- Fastens a suction pad to a lifter's frame and lets the pad rock about 2 degrees to follow the glass. Eight per lifter, 480 a year.
- Datum: the floor of a round socket in the pad's hub, 34.5 mm wide and 20 mm deep.
- A rubber disc 4 mm thick lies on the floor and should be squeezed to 3.4 mm.
- A screwed-in ring closes the socket and keeps the stud in. Its flange stands 25 mm above the floor, and its bore is made to suit the stud.
- The frame's washer has a 13 mm hole and lies 30.2 mm above the floor. An M12 bolt comes through it, tightened to 30 Nm (14 kN), and reaches to within 9.8 to 14.5 mm of the floor, depending on the pad.
- Pull: at most 5.5 kN, where the pad's suction gives way at the deepest vacuum.
- Rain and site dirt.

The stud must clamp hard to the frame yet sit softly in the pad, so it is a plain headed sleeve. The head, 30 mm wide and 6 mm thick, rests on the rubber disc and is caught by the ring. The shank is 20 mm wide, with two flats at its end, and takes the bolt's clamping force there, round the washer's 13 mm hole: 14,000/160 mm² = 88 MPa, which C45 stands easily.

From the squeezed disc at 3.4 mm to the frame's washer at 30.2 mm the stud is 26.8 mm long. It stands 5 mm above the ring's flange, so the pad can rock without touching the frame.

The M12 thread runs right through. Even the bolt that reaches least has about 15.7 mm of thread, 1.3 diameters, and none can bottom in the stud. It is turned, tapped and milled from C45 bar, tumbled to take off burrs that would cut the rubber, and zinc-plated.

On a shank round to its end, only friction would keep the stud from turning with the bolt. At 14 kN and a friction of 0.14 the thread drags it with about 16 Nm, and its end holds no more than that on the washer; a rusted bolt would spin it. So the shank has two flats 17 mm apart over its last 5 mm, just clear of the ring's flange. A spanner up to 4 mm thick holds it there while the bolt is turned.

CAD program (FreeCAD, mm):

```python
"""Pad stud.

z = 0 is the underside of the head, 3.4 mm above the socket's floor; z runs toward the frame.
SOCKET_FLOOR, STUD_Z and FRONT (the washer's far face) count from the pad's lip; T5 is the washer's thickness.
"""

import FreeCAD as App
import Part
from FreeCAD import Vector

T5 = 4.76
SOCKET_FLOOR = 22
BUFFER_GAP = 3.4
STUD_HEAD_D = 30
STUD_HEAD = 6
STUD_D = 20
FLATS = 17  # across, for a thin spanner
FLATS_LONG = 5  # they end just clear of the ring's flange
FRONT = 57
STUD_Z = SOCKET_FLOOR + BUFFER_GAP
STUD_LONG = FRONT - T5 - STUD_Z

head = Part.makeCylinder(STUD_HEAD_D / 2, STUD_HEAD)
stud = Part.makeCylinder(STUD_D / 2, STUD_LONG - STUD_HEAD, Vector(0, 0, STUD_HEAD))
hole = Part.makeCylinder(12 / 2, STUD_LONG + 2, Vector(0, 0, -1))
flats = [
    Part.makeBox(
        STUD_D,
        STUD_D,
        FLATS_LONG + 1,
        Vector(-STUD_D / 2, s * (FLATS + STUD_D) / 2 - STUD_D / 2, STUD_LONG - FLATS_LONG),
    )
    for s in (-1, 1)
]

result = head.fuse(stud).cut(hole).cut(flats[0]).cut(flats[1]).removeSplitter()
Part.show(result)
```
